- One part is to feed four solenoid valves with dry air and collect their exhaust, in place of separate hoses.
- Datum: middle of its foot on a mounting panel; x along the row of valves.
- Panel: 4.5 mm holes at x ±33, y ±15, with nuts behind.
- Valves: 10.5 wide and 84 long, at x ±6.5 and ±19.5, sealed by flat gaskets. Each has 3 mm ports at y 0 (supply) and y ±9 (exhaust), and M2.5 screws at y ±16.
- Connections: fittings with M5 threads 3.5 long. At one end a supply elbow, 9 across, for a hose with a 4 mm bore; at the other, two silencers, 8 across. Plugs, 7.5 across, close whatever is left open.
- Pressure: 0.45 MPa in use, 0.6 MPa at most. Peak flow 30 l/min of free air.
- Room temperature; 200 a year.

The valves' ports already lie in three rows, so three straight galleries under them do the whole job: supply in the middle, exhaust on each side. I mill the block from 6061, 80 x 42 x 20 mm, and anodise it.

The galleries are 4.2 mm across. That is the core size of an M5 thread, so the same hole is tapped 5 mm deep at each end for the fittings. It is also wider than the supply hose's 4 mm bore, so the gallery does not throttle the flow. Drilled from both ends, each hole is only about ten diameters deep. From the top, 3 mm holes drop 10 mm into the galleries.

At 9 mm pitch the elbow still clears the plugs beside it: 4.5 + 3.75 = 8.25 mm.

The mounting screws stand outside the row of valves, so the block can be fixed with the valves on. The thinnest wall, 1.65 mm between a screw hole and an exhaust gallery, would see only 0.6 · 2.1 / 1.65 = 0.8 MPa even at full supply pressure.

CAD program (OpenSCAD, mm):

```openscad
// Manifold. A supply gallery between two exhaust galleries, each drilled from both ends and up to four valves.

$fn = 96;
eps = 0.01;

function both(v) = [-v, v];
function row(middle, pitch, count) = [for (k = [0 : count - 1]) middle + pitch * (k - (count - 1) / 2)];

MANIFOLD_L = 80;
MANIFOLD_H = 20;
MANIFOLD_BORE = 2.5;
GALLERIES_Y = row(0, 9, 3);
VALVES_X = row(0, 13, 4);  // dock, clamp, latch, vacuum
VALVE_SCREW_Z = 16;
VALVE_WAY_D = 3;
MANIFOLD_SCREWS = [for (x = both(33), y = both(15)) [x, y]];

width = 42;
gallery_d = 4.2;
port_d = 5;  // M5
port_l = 5;

valve_screw_d = 2.5;  // M2.5
valve_screw_pitch = 0.45;
screw_clearance = 4.5;  // M4
screw_cap_head = 7;

// A hole down from the origin, open at the top.
module drill(d, depth) {
    translate([0, 0, -depth])
        cylinder(d = d, h = depth + eps);
}

// Clearance hole with a counterbore.
module clear(d, cap_head, depth, bore) {
    drill(d, depth);
    drill(cap_head + 1, bore);
}

// Blind M threads; the core hole goes two pitches deeper.
module tap(m, pitch, depth) {
    drill(m - pitch, depth + 2 * pitch);
    drill(m, depth);
}

difference() {
    translate([-MANIFOLD_L / 2, -width / 2, 0])
        cube([MANIFOLD_L, width, MANIFOLD_H]);

    // Galleries, with a threaded port at each end
    for (y = GALLERIES_Y) {
        translate([-MANIFOLD_L / 2, y, MANIFOLD_H / 2])
            rotate([0, -90, 0])
                drill(gallery_d, MANIFOLD_L + eps);
        for (side = [0, 180])
            rotate([0, 0, side])
                translate([-MANIFOLD_L / 2, y, MANIFOLD_H / 2])
                    rotate([0, -90, 0])
                        drill(port_d, port_l);
    }

    // Valve ways and valve screws
    for (x = VALVES_X) {
        for (y = GALLERIES_Y)
            translate([x, y, MANIFOLD_H])
                drill(VALVE_WAY_D, MANIFOLD_H / 2);
        for (y = both(VALVE_SCREW_Z))
            translate([x, y, MANIFOLD_H])
                tap(valve_screw_d, valve_screw_pitch, depth = 7);
    }

    // Mounting screws
    for (p = MANIFOLD_SCREWS)
        translate([p[0], p[1], MANIFOLD_H])
            clear(screw_clearance, screw_cap_head, MANIFOLD_H + eps, bore = MANIFOLD_BORE);
}
```
